Pressed on at the factory, this lid closes the gear case of a solar toy car and carries the far ends of its shafts, while the gears stay in view. Taking x/y in mm from the rear axle, with y upward and depth from the joint, it supports the 3 mm axle at 0/0, whose 4.4 mm collar ends at depth 5.1, and 1.5 mm pins at -9.4/3.4 (pin end 5.5, gear end 3.5) and -19.4/3.4 (4.5 and 1.0); the other half is 43.5 x 25 mm with R6 corners, centred at -12.1/2.9, and offers 2.2 mm bores 3.5 mm deep at 4.2/10 and -28.2/-4. The closed case floats by 0.5 mm in height between two stops, a floor below and a 1.2 mm rib above at x = -22.1 that reaches 5 mm deep, and has 7.2 mm of depth on this side; stall torque is only 3.4 mN m, and 50,000 lids are used each year.

Two pegs close the case, so there are no screws to buy or drive. Each is 3.2 mm long with three crush ribs, which forgive moulding tolerances that a plain press fit would not. They stand on 4.2 mm posts, cored from outside to avoid sink marks.

The lid is clear ABS, injection moulded, 7 mm deep with 1.2 mm walls, and follows the other half's outline. Its core carries the pins for all bearing bores, so they keep their distances.

The two pin bosses have different heights and end 0.15 mm from their gears, which sets the end float. Blind bores trap the steel pins with 0.25 mm to spare. The axle's bore is 3.1 mm. A boss 0.55 mm high makes it 1.75 mm long and stops 0.15 mm from the collar. The gate is on top, clear of the stops, since a stub there would take up the float and brake the axle.

CAD program (FreeCAD, mm):

```python
"""Gear case lid. The plain half, with the two pegs that close the case.

Origin on the rear axle, in the joint; Y is up, depth runs toward -Z and the pegs point to +Z.
"""

import math
import FreeCAD as App
import Part
from FreeCAD import Vector

DRAFT, RIB_DRAFT = 1.0, 0.6
LEAD_IN, INSIDE_R = 0.3, 0.4
CRUSH, RELIEF, CRUSH_ROOT, CRUSH_ANGLE = 0.25, 0.2, 0.4, 70.0  # interference and play across the fit, depth and angle of a rib
SHANK_BEARING_D = 3.1
MODULE = 0.5
PINION_TEETH, WHEEL_TEETH = 9, 31
CENTRES = MODULE * (PINION_TEETH + WHEEL_TEETH) / 2
PINION_L = 2.9
STAGE_STEP = 2.5
END_FLOAT = 0.15
GEAR_PIN_D = 1.5
GEAR_PIN_L = 10.0
GEAR_PIN_FLOAT = 0.25
MESH_ANGLES = (160.0, 180.0, 145.0)  # from each shaft to the next faster one
SHAFTS = [(0.0, 0.0)]
for angle in MESH_ANGLES:
    SHAFTS.append((SHAFTS[-1][0] + CENTRES * math.cos(math.radians(angle)), SHAFTS[-1][1] + CENTRES * math.sin(math.radians(angle))))
_, SECOND_AT, FIRST_AT, _ = SHAFTS
OUTPUT_LEVEL = -3.1
SECOND_LEVEL, FIRST_LEVEL = OUTPUT_LEVEL + STAGE_STEP, OUTPUT_LEVEL + 2 * STAGE_STEP
IDLERS = [(FIRST_AT, FIRST_LEVEL, 0.5), (SECOND_AT, SECOND_LEVEL, -0.5)]  # shaft, level of the gear, middle of its pin
CASE_L = 43.5
CASE_H = 25.0
CASE_HALF = 7.0
CASE_R = 6.0
CASE_T = 1.2
CASE_MIDDLE = (-12.1, 2.9)
CASE_PEGS, CASE_POST_D, CASE_PEG_D, CASE_PEG_L = [(4.2, 10.0), (-28.2, -4.0)], 4.2, 2.2, 3.5
PIN_BOSS_D, SLIM_BOSS_D, AXLE_BOSS_D, AXLE_BOSS_H = 3.5, 3.1, 5.6, 0.55  # the slim boss belongs to the other half, and isn't built here


def lean(height, angle=DRAFT):
    """How far a drafted face moves over that height."""
    return height * math.tan(math.radians(angle))


def cone(d, z0, z1, angle=DRAFT):
    """A round boss or core, d across at z0, that narrows toward z1."""
    height = abs(z1 - z0)
    return Part.makeCone(d / 2, d / 2 - lean(height, angle), height, Vector(0, 0, z0), Vector(0, 0, z1 - z0))


def peg(d, z0, z1, lead=LEAD_IN):
    """A parallel peg with a chamfered tip at z1."""
    along = Vector(0, 0, math.copysign(1, z1 - z0))
    shank_l = abs(z1 - z0) - lead
    shank = Part.makeCylinder(d / 2, shank_l, Vector(0, 0, z0), along)
    tip = Part.makeCone(d / 2, d / 2 - lead, lead, Vector(0, 0, z0) + along * shank_l, along)
    return shank.fuse(tip)


def bore(d, z0, z1, lead=LEAD_IN):
    """A parallel bore with a chamfered mouth at z0."""
    along = Vector(0, 0, math.copysign(1, z1 - z0))
    mouth = Part.makeCone(d / 2 + lead, d / 2, lead, Vector(0, 0, z0), along)
    hole = Part.makeCylinder(d / 2, abs(z1 - z0) - lead, Vector(0, 0, z0) + along * lead, along)
    return mouth.fuse(hole)


def rounded_rectangle(length, width, radius, z):
    """A centred rectangle with round corners, as a wire at that height."""
    x, y = length / 2, width / 2
    a, b = x - radius, y - radius
    k = radius * math.sqrt(0.5)
    return Part.Wire([
        Part.LineSegment(Vector(-a, -y, z), Vector(a, -y, z)).toShape(),
        Part.Arc(Vector(a, -y, z), Vector(a + k, -b - k, z), Vector(x, -b, z)).toShape(),
        Part.LineSegment(Vector(x, -b, z), Vector(x, b, z)).toShape(),
        Part.Arc(Vector(x, b, z), Vector(a + k, b + k, z), Vector(a, y, z)).toShape(),
        Part.LineSegment(Vector(a, y, z), Vector(-a, y, z)).toShape(),
        Part.Arc(Vector(-a, y, z), Vector(-a - k, b + k, z), Vector(-x, b, z)).toShape(),
        Part.LineSegment(Vector(-x, b, z), Vector(-x, -b, z)).toShape(),
        Part.Arc(Vector(-x, -b, z), Vector(-a - k, -b - k, z), Vector(-a, -y, z)).toShape(),
    ])


def block(length, width, z0, z1, radius, angle=DRAFT):
    """A block of that size at z0 that narrows toward z1; a negative angle widens it."""
    wires = []
    for z, less in ((z0, 0), (z1, lean(abs(z1 - z0), angle))):
        wires.append(rounded_rectangle(length - 2 * less, width - 2 * less, radius - less, z))
    return Part.makeLoft(wires, True, True)


def round_end(solid, z, radius):
    """The solid with the edges of its flat end at z rounded."""
    return solid.makeFillet(radius, [e for e in solid.Edges if abs(e.CenterOfMass.z - z) < 0.01])


def crush_rib():
    """The section of a crush rib: its tip points along X, and stands past the mating face at x = 0."""
    half = (CRUSH / 2 + CRUSH_ROOT) * math.tan(math.radians(CRUSH_ANGLE / 2))
    tip = Vector(CRUSH / 2, 0, 0)
    return Part.Face(Part.makePolygon([tip, Vector(-CRUSH_ROOT, half, 0), Vector(-CRUSH_ROOT, -half, 0), tip]))


def ribbed_peg(d, z0, z1, grip=None):
    """A peg for a bore of that size, with three crush ribs from its foot over grip, or all the way; its tip is at z1."""
    rib = crush_rib().translated(Vector(d / 2, 0, z0)).extrude(Vector(0, 0, grip or z1 - z0))
    if grip:
        rib = rib.common(peg(d + 2 * CRUSH, z0, z0 + grip, 2 * LEAD_IN))
    ribs = [rib.rotated(Vector(0, 0, 0), Vector(0, 0, 1), angle) for angle in (30, 150, 270)]
    solid = cone(d - RELIEF, z0, z1, RIB_DRAFT).multiFuse(ribs)
    return solid.common(peg(d + 2 * CRUSH, z0, z1, 2 * LEAD_IN)).removeSplitter()


def case_half(side, boss_ends):
    """One half of the gear case, on that side of z = 0, with the seats of the gear pins and the axle's bearing."""
    outside, inside = side * CASE_HALF, side * (CASE_HALF - CASE_T)
    shell = round_end(block(CASE_L, CASE_H, 0, outside, CASE_R), outside, 1.0)
    cavity = round_end(block(CASE_L - 2 * CASE_T, CASE_H - 2 * CASE_T, 0, inside, CASE_R - CASE_T), inside, INSIDE_R)
    half = shell.cut(cavity).translated(Vector(*CASE_MIDDLE, 0))
    for (at, _, middle), end in zip(IDLERS, boss_ends):
        place = Vector(*at, 0)
        boss = cone(SLIM_BOSS_D if side > 0 and at == SECOND_AT else PIN_BOSS_D, end, inside, -RIB_DRAFT)
        seat = bore(GEAR_PIN_D + 0.02, end, middle + side * (GEAR_PIN_L / 2 + GEAR_PIN_FLOAT), 0.15)
        half = half.fuse(boss.translated(place)).cut(seat.translated(place))
    half = half.fuse(cone(AXLE_BOSS_D, inside, inside - side * AXLE_BOSS_H))
    half = half.cut(bore(SHANK_BEARING_D, inside - side * AXLE_BOSS_H, outside))
    for at in CASE_PEGS:
        half = half.fuse(cone(CASE_POST_D, 0, inside, -RIB_DRAFT).translated(Vector(*at, 0)))
    return half.removeSplitter()


lid = case_half(-1, [level - PINION_L - END_FLOAT for _, level, _ in IDLERS])
for at in CASE_PEGS:
    place = Vector(*at, 0)
    lid = lid.fuse(ribbed_peg(CASE_PEG_D, 0, CASE_PEG_L - 0.3).translated(place))
    lid = lid.cut(cone(CASE_PEG_D, -CASE_HALF, -CASE_T, RIB_DRAFT).translated(place))

result = lid.removeSplitter()
Part.show(result)
```
